A 60 mm servo has to be carried at the end of a linear stage, centred on the screw. Sizes are from the motor's axis, 41.5 mm above the stage's mounting face, and from the motor's face.

Requirements:
- Motor: 50 mm pilot, 3 mm high; four M5 screws on a 70 mm circle, entering from the motor's side through its 7.5 mm flange; mass 1.1 kg; 3.82 N m peak.
- Coupling housing: its face is 13 mm in front of the motor's face, with a 48 mm bore 2.5 mm deep.
- Four M4 screws reach 7 mm out of the housing, 22 mm to each side and 18.5 mm up and down.
- A 4 mm dowel, 10 mm long and 32.5 mm below the axis, sets the angle to the housing, where its hole is 4.5 mm deep.
- The 14 mm shaft passes through, and the 34 mm coupling is put in through the plate from the motor's side. Before it, so are the four M4 screws that fix the housing to the stage; their 7 mm heads sit 12.5 mm to each side and 12.5 mm up and down.
- The stage's body is earthed through the motor's flange and its four screws, so their threads must be bare metal.
- It should line up with a neighbouring cover about 64 mm wide, whose top is about 30 mm above the axis.
- 1,500 plates a year, in dry workshop air.

The two neighbours fix the thickness at 13 mm, so the work lies in keeping two centring features true. On the housing's side a 47.97 mm spigot stands 2 mm out. On the motor's side a 50 mm pilot bore is sunk 6.5 mm. A 44 mm bore joins them and leaves ample room round the shaft, and 5 mm all round the coupling as it goes in. The screws that fix the housing to the stage are the tightest: their heads reach 17.7 + 3.5 = 21.2 mm from the axis, 0.8 mm inside the bore, so it must not be made smaller.

The motor screws come from behind, so their M5 threads are in this plate, right through. An M5 x 18 screw engages 18 - 7.5 = 10.5 mm, over twice its diameter, which suits aluminium. The four M4 threads from the other side are 8.5 mm deep for the 7 mm that arrives. The dowel hole is reamed 6 mm deep.

The outline is 64 x 71 mm, flush with the cover, and its lower edge stays 0.5 mm above the mounting face so that the plate never carries the stage. It is milled from 6061-T6 in two set-ups and anodised with all eight screw threads plugged. Anodising insulates, and the earth passes through these threads from the motor's screws to the housing's, so they must stay bare.

The model, in build123d:

```python
"""Motor plate. x = 0 is the motor's face and x runs toward the housing; z = 0 is the stage's mounting face, 41.5 below the motor's axis."""

import math
from typing import NamedTuple
from build123d import *

PX = (1, 0, 0)
NX = (-1, 0, 0)
SIDES = (-1, 1)
PITCH = {2: 0.4, 2.5: 0.45, 3: 0.5, 4: 0.7, 5: 0.8, 6: 1.0}
LEAD_IN, BORE_LEAD_IN, EDGE_BREAK = 0.3, 0.5, 0.4
FIT_PLAY = 0.03  # comes off the diameter of spigots and sliding parts
REAM_STOCK, REAM_RUN_OUT = 0.2, 1.0
DOWEL_D = 4


class Holes(NamedTuple):
    """Like holes: their mouths, the way they are drilled, their size and their depth at that size."""
    at: list
    way: tuple
    d: float
    depth: float
    kind: str = "drilled"  # or "tapped", "reamed", "flat"
    through: bool = False

    @property
    def drill(self):
        return round(20 * (self.d - {"tapped": PITCH.get(self.d), "reamed": REAM_STOCK}.get(self.kind, 0))) / 20

    @property
    def drill_depth(self):
        run_out = {"tapped": 2 * PITCH.get(self.d, 0), "reamed": REAM_RUN_OUT}.get(self.kind, 0)
        return self.depth + (0 if self.through else run_out)


def both_sides(half):
    """A whole outline from the corners (u, v) or (u, v, radius) of its +u half."""
    return half + [(-c[0], *c[1:]) for c in reversed(half)]


def square_of(x, half_y, half_z, z=0):
    return [(x, i * half_y, z + k * half_z) for i in SIDES for k in SIDES]


AXIS_Z = 41.5
PLATE_T = 13.5
PLATE_HALF = 32
PLATE_TOP = 71.5
PLATE_R = 2
SPIGOT_L = 2
CLOCK_Z, CLOCK_DEPTH = 9, 6  # the dowel that sets the angle to the housing: its height and the depth of its hole
PLATE_DOWEL_HOLE = Holes([(-PLATE_T, 0, CLOCK_Z)], PX, DOWEL_D, CLOCK_DEPTH, "reamed")
HOUSING_BORE = 44
MOTOR_SPIGOT_D = 48
TIE_Y = 22
TIE_Z = 18.5
MOTOR_PLATE_T, MOTOR_PLATE_BOTTOM = 13, 0.5
PILOT_D, PILOT_DEPTH, MOTOR_PCD = 50, 6.5, 70  # 60 mm servo face: pilot 50 H7, four M5 on a 70 circle
MOTOR_BOLT = MOTOR_PCD / 2 * math.sqrt(0.5)
MOTOR_PLATE_OUTLINE = both_sides([(PLATE_HALF, MOTOR_PLATE_BOTTOM, PLATE_R), (PLATE_HALF, PLATE_TOP, PLATE_R)])
MOTOR_HOLES = Holes(square_of(0, MOTOR_BOLT, MOTOR_BOLT, AXIS_Z), PX, 5, MOTOR_PLATE_T, "tapped", True)
MOTOR_TIE_HOLES = Holes(square_of(MOTOR_PLATE_T, TIE_Y, TIE_Z, AXIS_Z), NX, 4, 8.5, "tapped")
MOTOR_DOWEL_HOLE = PLATE_DOWEL_HOLE._replace(at=[(MOTOR_PLATE_T, 0, CLOCK_Z)], way=NX)
ON_END = (Align.CENTER, Align.CENTER, Align.MIN)
SUNK = (Align.CENTER, Align.CENTER, Align.MAX)


def section(corners, plane=Plane.YZ):
    """A sketch through corners (u, v) or (u, v, radius)."""
    with BuildSketch(plane) as sketch:
        Polygon(*[c[:2] for c in corners], align=None)
        for u, v, radius in (c for c in corners if len(c) == 3):
            fillet(sketch.vertices().sort_by_distance((u, v, 0))[0], radius)
    return sketch.sketch


def entering(point, way):
    """A place whose -z runs along way: a hole's mouth, a screw's seat."""
    return Plane(origin=point, z_dir=-Vector(way)).location


def bore(points, way, d, depth, lead_in=0.0):
    with Locations(*[entering(p, way) for p in points]):
        Cylinder(d / 2, depth, align=SUNK, mode=Mode.SUBTRACT)
        if lead_in:
            Cone(d / 2, d / 2 + lead_in, lead_in, align=SUNK, mode=Mode.SUBTRACT)


def drill(*groups):
    for holes in groups:
        bore(holes.at, holes.way, holes.d, holes.depth, LEAD_IN * (holes.kind != "drilled"))
        if holes.drill_depth > holes.depth:
            bore(holes.at, holes.way, holes.drill, holes.drill_depth)


def spigot(point, way, d, length, lead_in=BORE_LEAD_IN):
    with Locations(entering(point, -Vector(way))):
        Cylinder(d / 2, length - lead_in, align=ON_END)
        with Locations((0, 0, length - lead_in)):
            Cone(d / 2, d / 2 - lead_in, lead_in, align=ON_END)


def rim_at(part, x):
    """The outer edges of the largest face across the axis at x."""
    return part.faces().filter_by(Axis.X).filter_by_position(Axis.X, x - 0.01, x + 0.01).sort_by(SortBy.AREA)[-1].outer_wire().edges()


with BuildPart() as plate:
    extrude(section(MOTOR_PLATE_OUTLINE), MOTOR_PLATE_T)
    chamfer(rim_at(plate, 0) + rim_at(plate, MOTOR_PLATE_T), EDGE_BREAK)
    spigot((MOTOR_PLATE_T, 0, AXIS_Z), PX, MOTOR_SPIGOT_D - FIT_PLAY, SPIGOT_L)
    bore([(0, 0, AXIS_Z)], PX, HOUSING_BORE, MOTOR_PLATE_T + SPIGOT_L)
    bore([(0, 0, AXIS_Z)], PX, PILOT_D, PILOT_DEPTH, BORE_LEAD_IN)
    drill(MOTOR_HOLES, MOTOR_TIE_HOLES, MOTOR_DOWEL_HOLE)

result = plate.part
```
